A hand gun for polyurethane foam needs the tube that carries foam from its body to its nozzle. Distances are from the body's front face.

- Body: inside thread 10 x 0.75, from 1.8 to 14.2 mm behind the face.
- A lock nut on the same thread butts against this part 10.2 mm in front of the face. The nut's first 1.8 mm is bored clear at 10.4 mm.
- Nozzle: outside thread 7 x 0.75. Its shoulder seats 168.5 mm in front, and its tail reaches back to 159.5 mm.
- A 3.5 mm needle slides through the middle, with foam flowing round it.
- Load: 40 N across the nozzle's tip, 180 mm in front; 10 bar inside.
- It must enter a 15 mm joint, and its front 40 mm a 10 mm one.
- Mass: 35 g at most.
- Foam and acetone inside; cured foam must come off the outside.
- 50,000 a year.

The 35 g limit and the two threads settle the material. I turn the barrel from 6061-T6 aluminium tube, one end at a time, and give it a non-stick PTFE coat. It weighs about 27 g; the same shape in stainless steel would weigh nearly 80 g.

The 6 mm bore leaves 18.7 mm² round the needle for foam. Outside, the tube is 11 mm, which forms the nut's shoulder above the 10 mm thread. A taper brings it down to 9 mm for the front 49.5 mm. That enters the 10 mm joint and still leaves 1 mm of wall over the nozzle's thread.

The highest bending stress is at the rear thread's root, 9.1 mm across, just inside the body: 40 N × 182 mm / 59.5 mm³ = 122 MPa, under half the yield. That holds only while the tube keeps its T6 temper, so the coat must be a resin-bonded PTFE that cures at 180 °C or less. Plain PTFE is sintered at about 370 °C, which would anneal the tube to a yield of about 55 MPa, and the barrel would bend.

The front thread is cut 1.5 mm deeper than the nozzle reaches, so the nozzle seats on its shoulder.

The part in OpenSCAD (millimetres):

```openscad
// Barrel.

$fn = 96;

TIP_X = -180;
NOZZLE_SHOULDER = 11.5;
NOZZLE_LENGTH = 20.5;
NOZZLE_THREAD = [7, 0.75];  // sealed with thread locker
BARREL_D = 11;
BARREL_FRONT_D = 9;
TAPER_X = [-119, -109];
BARREL_BORE = 6;
BARREL_FRONT_X = TIP_X + NOZZLE_SHOULDER;
BARREL_SHOULDER_X = -10.2;
BARREL_END_X = 13;
BARREL_THREAD = [10, 0.75];
eps = 0.01;

// Tap drill of a [diameter, pitch] thread.
function core(thread) = thread[0] - thread[1];

// A solid of revolution whose outline runs through [diameter, z] corners.
module round_solid(points) {
    corners = [
        [0, points[0][1]],
        each points,
        [0, points[len(points) - 1][1]]
    ];
    rotate_extrude()
        polygon([for (c = corners) [c[0] / 2, c[1]]]);
}

BARREL_FRONT = [
    [BARREL_FRONT_D - 0.4, BARREL_FRONT_X],
    [BARREL_FRONT_D, BARREL_FRONT_X + 1],
    [BARREL_FRONT_D, TAPER_X[0]],
    [BARREL_D, TAPER_X[1]]
];
BARREL_TAPPED_X = TIP_X + NOZZLE_LENGTH + 1.5;

module barrel(thread) {
    round_solid([
        each BARREL_FRONT,
        [BARREL_D, BARREL_SHOULDER_X],
        [thread, BARREL_SHOULDER_X],
        [thread, BARREL_END_X - 0.5],
        [thread - 1, BARREL_END_X]
    ]);
}

module bore(tapped) {
    round_solid([
        [NOZZLE_THREAD[0], BARREL_FRONT_X - eps],
        [NOZZLE_THREAD[0], tapped],
        [core(NOZZLE_THREAD), tapped],
        [core(NOZZLE_THREAD), tapped + 2],
        [BARREL_BORE, tapped + 2],
        [BARREL_BORE, BARREL_END_X + eps]
    ]);
}

difference() {
    barrel(BARREL_THREAD[0]);
    bore(BARREL_TAPPED_X);
}
```
